Two water tanks of a mobile floor scrubber, together some 30 kg when full, 27 kg of it water, stand one behind the other on this part, 324 mm above the floor. They are 356 mm wide and reach from 257 mm ahead of the drive axle to 95 mm behind it. Side frames with inner faces 370 mm apart hold the part by M4 screws 335 mm above the floor, at 225 and 105 mm ahead of the axle and 110 mm behind. The front and rear walls are 401 mm apart, from 258 mm ahead; a battery below, from 185 to 27 mm ahead of the axle, reaches 312 mm. Tank outlets come through at (−150, −230), (−100, 45), (−50, 30) and (−42, −200), given as left and back from the axle's middle, with fittings up to 33 mm wide. Two 25 mm pipes pass at (0, 122) and (84, 122), and two M6 rods stand at (42, −75) and (42, 122). Leaks are possible. The maker builds 1,000 a year.

The load is 27 kg of water and some 3 kg of tanks, about 300 N, over a span of 370 mm. A tray bent from 2 mm mild steel carries it. It is laser cut, which suits the many holes at this volume, and powder coated because tanks can leak.

Taken as a flat plate alone, it bends with 300 × 0.37 / 8 = 13.9 N m. Through the 46 mm and the 36 mm hole near the middle 317 mm of width remain, and the stress is about 66 MPa, against a yield of 235 MPa. Such a plate would still sag by some 3.5 mm, so the front and rear edges turn down by 16 mm to stiffen it.

The side flanges turn up by 21 mm. They take three clinch nuts each for the side frames' screws, and keep the tanks from sliding sideways, with 3 mm of play at the nuts on each side. No nut stands beside the rear tank, so it has 5 mm of play to the flanges. In 36 mm holes its 33 mm outlets would have only 1.5 mm of play, so they would take the push first, and could leak. The holes at (−100, 45) and (−50, 30) are therefore 46 mm, for 6.5 mm of play, which raises the stress by only 3% and leaves 6 mm of sheet between them. The front tank's fittings are at most 25 mm wide, and have 5.5 mm of play in 36 mm holes.

The pipe holes are 27 mm, which leaves 1 mm all round. They end 2.5 mm from the rear bend, less than the usual 4 mm, twice the sheet, so bending would pull them out of round. So a slot, 30 mm long and as wide as the bend, is cut behind each of them before the sheet is bent, and no metal bends there. The rear flange stays joined over 290 of its 350 mm. At 399 mm long, the shelf has 1 mm to each end wall.

The model, in FreeCAD:

```python
"""Shelf."""

import math
import FreeCAD as App
import Part
from FreeCAD import Vector

SHEET = 2
LEG = 21
LEG_HOLE = 13
CLINCH_HOLE = 5.4
BULKHEAD_Y, TAIL_Y, UPRIGHT_X, SHELF_Z = -260, 145, 187, 322  # outer faces of the frame, and the shelf's underside
SHELF_SCREWS_Y, SHELF_SCREW_Z = (-225, -105, 110), SHELF_Z + LEG_HOLE
PIPE_D = 25
TANK_Z = SHELF_Z + SHEET
FILLER_AT = (70, -200)
RISER_X = (0, 84)
RISER_Y = 122
TIE_RODS = [(sum(RISER_X) / 2, y) for y in (-75, RISER_Y)]
FEED_AT = (-150, -230)
OVERFLOW_AT = (-42, FILLER_AT[1])
DRAIN_PUMP_AT = (-100, 45)
DUMP_AT = (-50, 30)


def mid(pair):
    return (pair[0] + pair[1]) / 2


def span(pair):
    return abs(pair[1] - pair[0])


UP = Vector(0, 0, 1)
DOWN = Vector(0, 0, -1)
FORE = Vector(0, -1, 0)
AFT = Vector(0, 1, 0)
SIDES = (1, -1)


def holes(piece, starts, way, d, depth):
    """Cuts round holes into the piece, from the starts along way."""
    return piece.cut([Part.makeCylinder(d / 2, depth, start, way) for start in starts])


def fold(corner, out, up, length, t, leg):
    """A square bend of inner radius t. Its outer faces meet in a line through corner; the sheet runs out, then up as far as leg."""
    axis = out.cross(up)
    start = corner - axis * (length / 2)

    def at(u, v):
        return start + out * u + up * v

    def bend(r):
        s = r * math.sqrt(0.5)
        return Part.Arc(at(-2 * t, 2 * t - r), at(-2 * t + s, 2 * t - s), at(-2 * t + r, 2 * t)).toShape()

    profile = Part.Wire([
        bend(2 * t),
        Part.makeLine(at(0, 2 * t), at(0, leg)),
        Part.makeLine(at(0, leg), at(-t, leg)),
        Part.makeLine(at(-t, leg), at(-t, 2 * t)),
        bend(t),
        Part.makeLine(at(-2 * t, t), at(-2 * t, 0)),
    ])
    return Part.Face(profile).extrude(axis * length)


SHELF_SCREWS = [(y, SHELF_SCREW_Z) for y in SHELF_SCREWS_Y]

half, along = UPRIGHT_X - SHEET, (BULKHEAD_Y + SHEET + 1, TAIL_Y - SHEET - 1)
shelf = Part.makeBox(2 * half - 4 * SHEET, span(along) - 4 * SHEET, SHEET,
                     Vector(-half + 2 * SHEET, along[0] + 2 * SHEET, SHELF_Z))
folds = []
for side in SIDES:
    folds.append(fold(Vector(side * half, mid(along), SHELF_Z), Vector(side, 0, 0), UP, span(along) - 20, SHEET, LEG))
for y, way in zip(along, (FORE, AFT)):
    folds.append(fold(Vector(0, y, TANK_Z), way, DOWN, 2 * half - 20, SHEET, 16))
shelf = shelf.multiFuse(folds).removeSplitter()

for side in SIDES:
    shelf = holes(shelf, [Vector(side * half, y, z) for y, z in SHELF_SCREWS], Vector(-side, 0, 0), CLINCH_HOLE, SHEET)
for spots, d in (
    ([FEED_AT, OVERFLOW_AT], 36),
    ([DRAIN_PUMP_AT, DUMP_AT], 46),  # wide enough that the rear tank meets a flange before its outlets touch
    ([(x, RISER_Y) for x in RISER_X], PIPE_D + 2),
    (TIE_RODS, 6.6),
):
    shelf = holes(shelf, [Vector(x, y, SHELF_Z) for x, y in spots], UP, d, SHEET)
for x in RISER_X:  # a slot as wide as the rear bend keeps each pipe hole round
    shelf = shelf.cut(Part.makeBox(30, 2 * SHEET + 1, 2 * SHEET + 1,
                                   Vector(x - 15, along[1] - 2 * SHEET, SHELF_Z - SHEET)))

result = shelf.removeSplitter()
Part.show(result)
```
